The rotor of a small tubing pump has six rollers between two end discs. We need the disc, 4,000 a year, one design for both ends.

- Shaft: the seat is 12.03 mm across, and a 14 mm collar stops the disc's inner face. The inner faces stand 17 mm apart.
- Roller pins: six, 3 mm in diameter, evenly spaced on a 26 mm circle. They are fixed in both discs, and the second disc is pushed over all six at once.
- Room: each disc turns in a plastic recess at least 34.6 mm across, whose floor lies 3.1 mm from the disc's inner face. The rotor may float 0.3 mm endways.
- Torque: 0.15 N m in use, 0.9 N m if the rotor jams.
- Closing a tube cartridge can press one roller toward the shaft with 57 N.
- A burst tube wets the rotor with water or ethanol.

Wet running calls for stainless steel, and 303 cuts freely. The disc is turned from bar and its bore reamed; the pin holes are then drilled and reamed in a jig.

The bore is 12.00 mm, a press fit of 0.03 mm on the shaft. A jam asks for 0.9 / 0.006 = 150 N of grip at the bore, which the press fit gives without a key.

The disc is 2.5 mm thick. Two discs and the space between them make 17 + 2 × 2.5 = 22 mm, a standard pin length, and 0.6 mm stays free to the recess floor, twice the float. Even if one disc took the whole roller load, the pin would press on its hole with 57 / (3 × 2.3) = 8 MPa.

The pin holes are 2.99 mm, so the pins are pressed in. On the inner face they are countersunk to 3.4 mm, which guides six pins into the second disc together.

At 32 mm across, the disc keeps 1.5 mm of metal outside the pin holes and clears the recess by 1.3 mm.

The part in CadQuery (millimetres):

```python
"""Rotor disc."""

from math import cos, radians, sin
import cadquery as cq

PIN_D = 3
ROLLERS = 6
ROLLER_R = 13
DISC_D = 32
DISC_T = 2.5
DISC_BORE = 12
PIN_HOLE = PIN_D - 0.01


def polar(r, angle, about=(0, 0)):
    return about[0] + r * cos(radians(angle)), about[1] + r * sin(radians(angle))


ROLLER_AT = [polar(ROLLER_R, 90 + k * 360 / ROLLERS) for k in range(ROLLERS)]

disc = (
    cq.Workplane("XY")
    .circle(DISC_D / 2)
    .circle(DISC_BORE / 2)
    .extrude(-DISC_T)
    .edges("%CIRCLE")
    .chamfer(0.3)
    .faces(">Z")
    .workplane(origin=(0, 0, 0))
    .pushPoints(ROLLER_AT)
    .cskHole(PIN_HOLE, PIN_D + 0.4, 90)
)

result = disc
```
